A SCARA robot's outer arm swings over its inner arm and must stop 155° either side of straight. This part is the fixed half of that stop.

- Heights run from the inner arm's flat top face. The part stands on that arm's centre line, 86.6 mm from the elbow axis towards the shoulder.
- A steel ring 55 mm across meets it. The ring's centre is also 86.6 mm from the axis, on the outer arm's centre line towards its tip, and its lower edge is 0.7 mm above the face.
- The outer arm's underside passes at 6 mm.
- The inner arm is cast aluminium, solid here for 22 mm down and 32 mm across, and may be machined.
- Side force is 0.66 kN from the drive and about 13 kN in a full-speed blow.
- It must be replaceable from above.
- 1,500 are needed a year.

At 155° the two centres are 2 × 86.6 × sin 12.5° = 37.5 mm apart. Less the ring's 27.5 mm, that leaves a 10 mm radius, so the boss is a 20 mm cylinder.

It is turned from quenched and tempered 42CrMo4 and zinc plated. Even the drive's 0.66 kN puts about 0.9 GPa on the line of contact, which would flatten mild steel. A full-speed blow will still mark it.

Of its 13 mm height, 5.3 mm stands proud, 0.7 mm short of the outer arm. The other 7.7 mm sits in a bore, where the blow averages 13,000 / (20 × 7.7) = 84 MPa on the aluminium, and more at the upper edge. The diameter is 19.96 mm, to slide into that bore.

An M6 screw passes down the middle and stops the boss tipping out; it takes no side force. Its 6 mm head lies in a counterbore 6.5 mm deep, below the passing arm.

The part in CadQuery (millimetres):

```python
"""Stop boss. Sunk in the arm, so that the casting takes the blow and the screw only keeps it in.
Origin at the centre of its lower end, 7.7 mm below the arm's top face; z runs upward."""

import cadquery as cq

PLAY = 0.04  # off every spigot
STOP_D = 20
STOP_H = 13
STOP_SEAT = 6.5

result = (
    cq.Workplane("XY")
    .circle((STOP_D - PLAY) / 2)
    .extrude(STOP_H)
    .edges("%CIRCLE")
    .chamfer(0.3)
    .faces(">Z")
    .workplane()
    .cboreHole(6.6, 10.5, STOP_H - STOP_SEAT)
)
```
